- This piece lies under the cloth of a therapy glove and spreads the grip of a bellows holder that stands on top.
- Holder: two nylon studs, 2.4 mm across and 10 mm apart, reach 3.5 mm below its foot. Their ends are formed by heat after assembly and must not stand out toward the skin.
- Cloth: 2 mm neoprene, squeezed to 1.3 mm at the plate. It is 25 mm wide on a finger.
- Holders follow each other every 17.7 mm, and the cloth must bend between them.
- A 1.5 mm lining covers the plate; the hand is beneath.
- Load: up to 35 N of pull on each stud, at the fingertip's holder.
- Quantity: 1.14 million a year.

At over a million a year the plate has to be one simple moulding. It is of PA6, as the studs are. Both melt at about 220 °C, so the hot punch that forms the studs must be no wider than the 4.4 mm countersink and stay off the plate's face.

It measures 18 x 7.5 x 1.2 mm. The width carries 4 mm past each stud's centre, and the short length leaves about 10 mm of free cloth to the next plate. The two holes are 2.6 mm, which gives the studs 0.2 mm of play.

Each hole opens into a countersink 4.4 mm across and 0.8 mm deep on the skin side. The stud's spare length just fills it, so the head ends flush. It bears on a ring of 9.9 mm², and 35 N makes 3.5 MPa there. Corners of 3.5 mm radius and a 0.7 mm round along the lower edge keep the plate from being felt through the lining.

CAD program (build123d, mm):

```python
"""Backing plate. Lies between cloth and lining, on a foot's studs."""

from build123d import *

CLIP_LENGTH = 7.5
PLATE = (18, CLIP_LENGTH, 1.2)
STUD_PITCH = 10
STUD_HOLE = 2.6
STUD_HEAD = (4.4, 0.8)
TO_Z = Rot(90, 0, 0)


def spun(points, axis=Axis.Y):
    """The solid of revolution of an outline in the XY plane."""
    with BuildPart() as part:
        with BuildSketch():
            with BuildLine():
                Polyline(points, close=True)
            make_face()
        revolve(axis=axis)
    return part.part


def stud_hole(thickness):
    """Down from z = 0, with the countersink for the head below."""
    return TO_Z * spun([(0, 0), (STUD_HOLE / 2, 0), (STUD_HOLE / 2, STUD_HEAD[1] - thickness), (STUD_HEAD[0] / 2, -thickness), (0, -thickness)])


sink = stud_hole(PLATE[2])
with BuildPart() as part:
    with BuildSketch():
        RectangleRounded(*PLATE[:2], 3.5)
    extrude(amount=-PLATE[2])
    fillet(part.edges().group_by(Axis.Z)[0], 0.7)
    with GridLocations(STUD_PITCH, 0, 2, 1):
        add(sink, mode=Mode.SUBTRACT)

result = part.part
```
